The roof bows of our shelter come in two halves for packing. Please design the piece that joins them at the ridge.

Both halves are round steel tube, 19 mm outside and 16.6 mm bore, running level here. From the ridge line, one half ends 14 mm short; your piece is fixed into that half in the factory. The other half reaches 12 mm past the ridge line, and the buyer slides it on by hand. An upright M6 bolt on the ridge line passes through that half, your piece and a purlin below.

Under full snow the joint carries up to 31 N·m of bending. It is out in the weather for a season. With four bows to a shelter, the yearly need is 6,000.

Snow bends this joint by 31 N·m, and in the 2 mm between the halves the spigot stands alone. I make it of round tube, 16 × 1.2 mm in S355, which still slides in the 16.6 mm bore after coating. Its 192 mm³ gives 161 MPa there.

A 6.6 mm hole runs through the middle for the ridge bolt. That is the weakest section, with 96 mm³ left. If the spigot took the whole moment there, it would see 323 MPa against a yield of 355. The outer tube shares the load at that point, so I accept the thin margin.

At 110 mm long and centred on the ridge, it reaches 41 mm into the welded half and 67 mm into the loose one, where the longer hold steadies the sliding fit.

It is sawn, drilled, welded into its half bow and coated with it.

CAD program (CadQuery, mm):

```python
"""Bow spigot, along x from its welded end; the ridge line is at x = 55."""

import cadquery as cq

SPIGOT = 16
WALL = 1.2
BOLT_HOLE = 6.6
SPIGOT_LENGTH = 110

result = (
    cq.Workplane("YZ")
    .circle(SPIGOT / 2)
    .circle(SPIGOT / 2 - WALL)
    .extrude(SPIGOT_LENGTH)
    .cut(
        cq.Workplane("XY")
        .center(SPIGOT_LENGTH / 2, 0)
        .circle(BOLT_HOLE / 2)
        .extrude(SPIGOT, both=True)
    )
)
```
